A safety whistle rides in a tool's handle and pulls out by hand; this is its rear half, joined for good to a front half on the plane z 0. From the handle's pivot, x along the handle, y to its open side: the handle's walls stand at z ±5.65 and have 1.8 mm snap holes at (61.5, 5.2). Its web, at y -6.5 to -7.5, has a slot 5.6 mm wide from x 24 to its end at x 60. A hammer shank lies above, its underside at y -1.6 from x 63 to 71, falling to -2.7 by x 73.3. The whistle is blown at its far end, near x 80. It also carries a fire-lighting rod, 3 mm in diameter and 27 mm long, along y -7.7 from x 25.4, which is scraped hard. It has to sound when wet. 50,000 a year.

Thin walls, an air passage and a snap in one light piece point to injection moulded ABS, with 0.5 degrees of draft, on the spine, the snap arm and the pegs too. Under the arm, the body's side leans the other way, on a foot that stands 0.05 mm proud; leaning like the rest, it would catch the mould by 0.04 mm. Splitting the whistle on z 0 opens the chamber and windway to the mould, so no core has to be trapped. Between the chamber and the mouth, though, a solid half would be up to 5.2 mm thick beside a 1.2 mm wall, and would sink at the weld face. So its outer side has a recess from x 69 to 79, 2.25 mm deep over the windway, and 4 mm deep beside it, behind the peg. That leaves walls of 1.2 to 1.4 mm, but 0.9 mm behind the grip's flutes, and 2.5 mm where two walls meet near x 72.

The joint must be airtight, so ridges 0.3 mm high run round the chamber, along the windway and down the spine, and melt in an ultrasonic weld. A 1.4 mm peg sets the halves' place, but on it alone they could still turn. A second peg on the spine, 1.4 mm thick and 1.2 mm high, at (40, -2.5), stops that. It stands in a slot of the front half that runs along x, so the pegs' distance may vary a little.

The snap is an arm 2.2 mm wide that thins from 1.3 to 0.9 mm, which spreads the bending. Its barb enters the wall's hole by 0.4 mm, with a 30 degree lead-in and a 45 degree holding flank. A flank of 60 degrees would be too steep for a hand to free it surely: ABS rubs on the steel wall with a friction of 0.5 to 0.65, and 60 degrees locks from 1 / tan 60 = 0.58. An arm takes about 3.3 N to bend by 0.4 mm, so the two let go at 2 x 3.3 x (0.5 + 1) / (1 - 0.5) = 20 N, or 31 N at a friction of 0.65, which is a firm pull.

The spine's half is 2.6 mm thick, so the whole passes the 5.6 mm slot. It has a 3.2 mm bed that backs the rod's full length and leaves room for glue.

The front half's designer is asked for the same draft, foot and 45 degree flank, and for a slot 1.5 mm wide, 2 mm long and 1.5 mm deep for the second peg. That half needs the same recess too, but only 1.7 mm deep behind the first peg's hole, which is 2.3 mm deep and must stay closed.

CAD program (FreeCAD, mm):

```python
"""Whistle back. As moulded: its energy directors stand into the front half, and melt in the weld."""

import FreeCAD as App
import Part
from FreeCAD import Vector
from math import copysign, cos, degrees, pi, radians, sin, tan

TOOL_T, SHIM_T, TIP_ROOM = 2, 0.2, 2.5
INSIDE = 4 * (TOOL_T + SHIM_T) + TIP_ROOM
Z_IN = INSIDE / 2
WEB = -7.5
SNAP_AT = (61.5, 5.2)
SNAP_D = 1.8
WHISTLE_T, WHISTLE_RIB, WHISTLE_WALL, DRAFT = 10.4, 0.4, 1.2, 0.5
WHISTLE = [(60.3, -7.9, 0.5), (67.8, -7.9, 1), (80.3, -5.9, 0.3), (80.3, -2.9, 0.3), (73.2, -2.9, 1), (70.5, -1.6, 1), (60.3, -1.6, 0.5)]  # it seats on the hammer's shank
CHAMBER = [(61.6, -3, 0.6), (61.6, -6.6, 0.4), (67.6, -6.6), (67.6, -3, 0.6)]  # with the window, it sounds at about 6 kHz
WINDWAY, WINDWAY_W = [(81, -3.8), (72, -4.8), (67.4, -5.8), (64.8, -5.8), (64.8, -7), (63.6, -8.3), (67.4, -8.3), (67.4, -6.7),
                      (72, -5.8), (81, -4.5)], 3.5  # with lip and window
ARM_W, ARM_T, ARM_TIP_T, ARM_END = 2.2, 1.3, 0.9, SNAP_AT[1] + 1.3  # a tapered spring arm on each half snaps into the frame's wall
ARM_FOOT = 0.05  # under the arm, the body's side stands so far proud and leans out, so that the mould's core draws
BARB, BARB_LEAD, BARB_HOLD = 0.4, 30, 45  # its height in the wall, and the slopes of its lead-in and of its holding flank, which a firm pull frees
Z_ARM = WHISTLE_T / 2 + WHISTLE_RIB
PEGS = [((69.6, -3.5), 1.4, 2), ((40, -2.5), 1.4, 1.2)]  # place, thickness and height; the second, on the spine, keeps the halves from turning
DIRECTOR = (0.5, 0.3)  # base and height of the ridges that melt in the weld
DIRECTORS = [[(63.9, -7.2), (60.8, -7.2), (60.8, -2.3), (70.3, -2.3), (73, -3.7), (79.9, -3.4)],  # round the chamber, and along the windway
             [(67.8, -7.2), (72, -6.3), (79.9, -5.2)], [(26.5, -4.9), (59.5, -4.9)]]  # the windway's other wall, and the spine
WHISTLE_RIBS, RIB_SIZE = [((64.8, -6), -7)], (7, 1.5)
RECESSES = [([(69, -2.85), (69, -6.44, 0.5), (79, -4.84, 0.2), (79, -4.15, 0.2), (72.9, -4.15), (70.2, -2.85)], WINDWAY_W / 2 + WHISTLE_WALL),
            ([(69, -2.85), (69, -4.2), (71.28, -3.7), (71.28, -3.37), (70.2, -2.85)], WHISTLE_WALL)]  # over the windway, and behind the peg: corners, and the floor's height; they keep the weld face from sinking
FLUTE_FIRST, FLUTE_PITCH, FLUTES, FLUTE_SLANT = 1.2, 1.7, 7, 9.1
ROD_BED = 3.2
ROD_Y = -7.7
ROD_FROM = 25.4
ROD_L = 27
SPINE_T = 5.2
SPINE = [(22.2, WEB, 0.3), (22.2, -8.7, 0.6), (ROD_FROM - 0.4, -8.7), (ROD_FROM + 0.4, -8), (ROD_FROM + ROD_L, -8), (ROD_FROM + ROD_L, -8.7, 0.3), (60.6, -8.7, 0.5),
         (61.4, -7.5), (61.4, -2), (55, 0, 5), (40, 0, 10), (24.6, -3.6, 1), (24.6, WEB)]  # it backs the whole rod, and its lip lies on the web
UP = Vector(0, 0, 1)


def drafted(corners, height, z=0):
    """The solid on the closed outline through a list of corners, anticlockwise; it narrows by the draft away from z."""
    inset, rise = abs(height) * tan(radians(DRAFT)), UP * height
    points, runs, faces = [Vector(*c[:2], z) for c in corners], [], []
    for k, (corner, point) in enumerate(zip(corners, points)):
        before, after = (points[k - 1] - point).normalize(), (points[(k + 1) % len(points)] - point).normalize()
        radius, half = (*corner, 0)[2], before.getAngle(after) / 2
        reach, crown = radius / tan(half), radius / sin(half) - radius
        middle, axis = (before + after).normalize(), after.cross(before)
        foot = [point + before * reach, point + middle * crown, point + after * reach] if radius else [point]
        if radius or axis.z < 0:  # a sharp inner corner opens into a cone
            inwards = [before.cross(UP), middle * copysign(1, axis.z), UP.cross(after)]
            top = [p + n * inset + rise for p, n in zip(foot if radius else foot * 3, inwards)]
            centre = point + middle * (radius + crown)
            faces.append(Part.makeLine(foot[0], top[0]).revolve(centre, axis, degrees(pi - 2 * half)))
        else:
            top = [point + middle * (inset / sin(half)) + rise]
        runs.append((foot, top))
    pairs = list(zip(runs, runs[1:] + runs[:1]))
    for (foot, top), (next_foot, next_top) in pairs:
        faces.append(Part.Face(Part.makePolygon([foot[-1], next_foot[0], next_top[0], top[-1], foot[-1]])))
    for end in (0, 1):
        edges = []
        for run, following in pairs:
            if len(run[end]) == 3:
                edges.append(Part.Arc(*run[end]).toShape())
            edges.append(Part.makeLine(run[end][-1], following[end][0]))
        faces.append(Part.Face(Part.Wire(edges)))
    return Part.Solid(Part.Shell(faces))


def turned(point, angle, about=(0, 0)):
    a = radians(angle)
    return about[0] + point[0] * cos(a) - point[1] * sin(a), about[1] + point[0] * sin(a) + point[1] * cos(a)


def across_arm(profile, width):
    """A prism on a profile of (y, z) points, centred on the arm."""
    points = [Vector(SNAP_AT[0] - width / 2, y, z) for y, z in profile]
    return Part.Face(Part.makePolygon([*points, points[0]])).extrude(Vector(width, 0, 0))


def slot(length, width, height):
    a, r = (length - width) / 2, width / 2
    edges = [
        Part.LineSegment(Vector(-a, -r, 0), Vector(a, -r, 0)),
        Part.Arc(Vector(a, -r, 0), Vector(a + r, 0, 0), Vector(a, r, 0)),
        Part.LineSegment(Vector(a, r, 0), Vector(-a, r, 0)),
        Part.Arc(Vector(-a, r, 0), Vector(-a - r, 0, 0), Vector(-a, -r, 0)),
    ]
    return Part.Face(Part.Wire([e.toShape() for e in edges])).extrude(Vector(0, 0, height))


def snap_arm():
    x, half, root = SNAP_AT[0], ARM_W / 2, CHAMBER[0][1]
    return drafted([(x - half, root), (x + half, root), (x + half, ARM_END, 1), (x - half, ARM_END, 1)], ARM_T, Z_ARM - ARM_T)


def whistle_body():
    """The outside of half a whistle, standing on its weld face."""
    side, under = WHISTLE[-1][1] + ARM_FOOT, Z_ARM - ARM_T
    root = side + under * tan(radians(DRAFT))
    underside = [(root, under), (SNAP_AT[1] - SNAP_D, Z_ARM - ARM_TIP_T), (ARM_END, Z_ARM - ARM_TIP_T)]
    taper = across_arm([*underside, (ARM_END, Z_ARM - ARM_T)], 2 * ARM_W)
    foot = across_arm([(side, 0), (root, under), (side - 0.5, under), (side - 0.5, 0)], ARM_W)
    body = drafted(WHISTLE, WHISTLE_T / 2)
    for k in range(FLUTES):
        at = turned((FLUTE_FIRST + k * FLUTE_PITCH, -0.35), FLUTE_SLANT, WHISTLE[1])
        body = body.cut(Part.makeCone(0.6, 0.7, WHISTLE_T / 2, Vector(*at, 0)))
    body = body.fuse(drafted(SPINE, SPINE_T / 2))
    for at, angle in WHISTLE_RIBS:
        rib = slot(*RIB_SIZE, WHISTLE_RIB)
        rib.Placement = App.Placement(Vector(*at, WHISTLE_T / 2), App.Rotation(UP, angle))
        body = body.fuse(rib)
    body = body.fuse(snap_arm()).cut(taper).fuse(foot)
    rims = []
    for depth in (Z_ARM - Z_IN, BARB):  # the barb is a leaning cone that fills the hole's rim
        lead, hold = (depth / tan(radians(slope)) for slope in (BARB_LEAD, BARB_HOLD))
        centre = Vector(SNAP_AT[0], SNAP_AT[1] + (hold - lead) / 2, Z_IN + depth)
        rims.append(Part.Wire(Part.makeCircle((SNAP_D - lead - hold) / 2, centre, UP)))
    return body.fuse(Part.makeLoft(rims, True))


def whistle_half():
    """The back half has two pegs that locate the front half for welding."""
    body = whistle_body()
    for at, d, length in PEGS:
        tip = d / 2 - length * tan(radians(DRAFT))
        body = body.fuse(Part.makeCone(d / 2, tip, length, Vector(*at, 0), Vector(0, 0, -1)))
    for corners, floor in RECESSES:
        body = body.cut(drafted(corners, floor - WHISTLE_T / 2, WHISTLE_T / 2))
    rod = Part.makeCylinder(ROD_BED / 2, ROD_L, Vector(ROD_FROM, ROD_Y, 0), Vector(1, 0, 0))
    return (
        body
        .cut(drafted(CHAMBER, WHISTLE_T / 2 - WHISTLE_WALL))
        .cut(drafted(WINDWAY, WINDWAY_W / 2))
        .cut(rod)
    )


base, height = DIRECTOR
half = whistle_half()
for run in DIRECTORS:
    points = [Vector(*p, 0) for p in run]
    seam = Part.makePolygon(points)
    along = points[1] - points[0]
    aside = UP.cross(along).normalize() * (base / 2)
    corners = [points[0] - aside, points[0] - UP * height, points[0] + aside]
    profile = Part.makePolygon([*corners, corners[0]])
    ridge = seam.makePipeShell([profile], True, False, 1)  # solid, with mitred corners
    half = half.fuse(ridge)

result = half.removeSplitter()
Part.show(result)
```
